- Props up a cantilevered shelf from below, so that the optics on it don't sag or shake.
- Datum: the corner between the shelf's underside and the upright end face of the arm that carries the shelf.
- The arm's end face is 10 mm wide and reaches 73 mm down. It has no holes.
- The shelf is 10 mm thick, with countersunk holes for M5 screws 10 and 34 mm out from the face, in line with the arm. Screws are 20 mm long, driven from above.
- The shelf, with its gussets already on, is screwed down onto the arms with M5 screws in 5.5 mm holes.
- Worst load on this side: 535 N down on the shelf, 62 mm out.
- A shelf has two arms; 400 pieces a year.
- Dry, indoors, in view.

With no holes in the arm, the gusset can only press against it. That is enough: the shelf's load tips it inward at the foot. The moment is 535 x 62 = 33 N m, and over a height of 38 mm it becomes about 870 N of pressure on the arm's end. The countersunk heads fix the gusset's place under the shelf, and a gap at its foot would let the shelf sag before the gusset bears. So the shelf is pushed in until both gussets touch their arms, for which its own screws have 0.25 mm of play each way, and only then tightened.

The piece reaches 42 mm out, past the outer screw, and is 10 mm thick like the arm's face. Its lower outer corner is cut away on a slope, leaving a nose 12 mm high. Under the outer thread there is still 20 mm of metal, against 14.4 mm of drilling.

Both M5 threads are 12 mm deep, tapped into the top edge in a jig. The outline is milled from 6061 plate, which leaves the two bearing edges square to each other.

The part in build123d (millimetres):

```python
"""Gusset. The brief's datum corner lies at x = -36, z = 0; outward is -x, and y = 0 is the middle of the arm's face."""

from build123d import *

PITCH = {3: 0.5, 4: 0.7, 5: 0.8, 6: 1, 8: 1.25, 12: 1.75}
CHEEK_X = -36
CHEEK_T = 10
GUSSET_L, GUSSET_SCREWS = 42, (-70, -46)
NORMALS = {"+x": (1, 0, 0), "-x": (-1, 0, 0), "+y": (0, 1, 0), "-y": (0, -1, 0), "+z": (0, 0, 1), "-z": (0, 0, -1)}
PLANES = {"x": Plane.YZ, "y": Plane.XZ, "z": Plane.XY}
DOWN = (Align.CENTER, Align.CENTER, Align.MAX)
CUT = Mode.SUBTRACT


def on(side, at, points=((0, 0),)):
    """Places on the face that looks toward side; a point gives the other two coordinates, in the order x, y, z."""
    k = "xyz".index(side[1])
    return [Plane((*p[:k], at, *p[k:]), x_dir=(0, 1, 0) if k == 0 else (1, 0, 0), z_dir=NORMALS[side]).location for p in points]


def outline(points):
    """A polygon; a third number rounds that corner."""
    with BuildSketch() as sketch:
        Polygon(*[p[:2] for p in points], align=None)
        for x, y, radius in (p for p in points if len(p) == 3):
            fillet(sketch.vertices().sort_by_distance((x, y, 0))[0], radius)
    return sketch.sketch


def prism(sketch, axis, start, end, mode=Mode.ADD):
    """Extrudes a sketch along an axis, from start to end."""
    way = Vector(NORMALS["+" + axis])
    extrude(Pos(way * start) * (PLANES[axis] * sketch), end - start, dir=way, mode=mode)


def bore(places, d, depth, lead=0):
    with Locations(*places):
        Cylinder(d / 2, depth, align=DOWN, mode=CUT)
        if lead:
            Cone(d / 2, d / 2 + lead, lead, align=DOWN, mode=CUT)


def tapped(places, m, depth):
    """A blind thread, drilled three pitches deeper."""
    bore(places, m, depth)
    bore(places, round(m - PITCH[m], 1), depth + 3 * PITCH[m])


with BuildPart() as gusset:
    prism(outline([(CHEEK_X, 0), (CHEEK_X - GUSSET_L, 0), (CHEEK_X - GUSSET_L, -12), (CHEEK_X - 18, -38), (CHEEK_X, -38)]), "y", -CHEEK_T / 2, CHEEK_T / 2)
    tapped(on("+z", 0, [(x, 0) for x in GUSSET_SCREWS]), 5, 12)

result = gusset.part
```
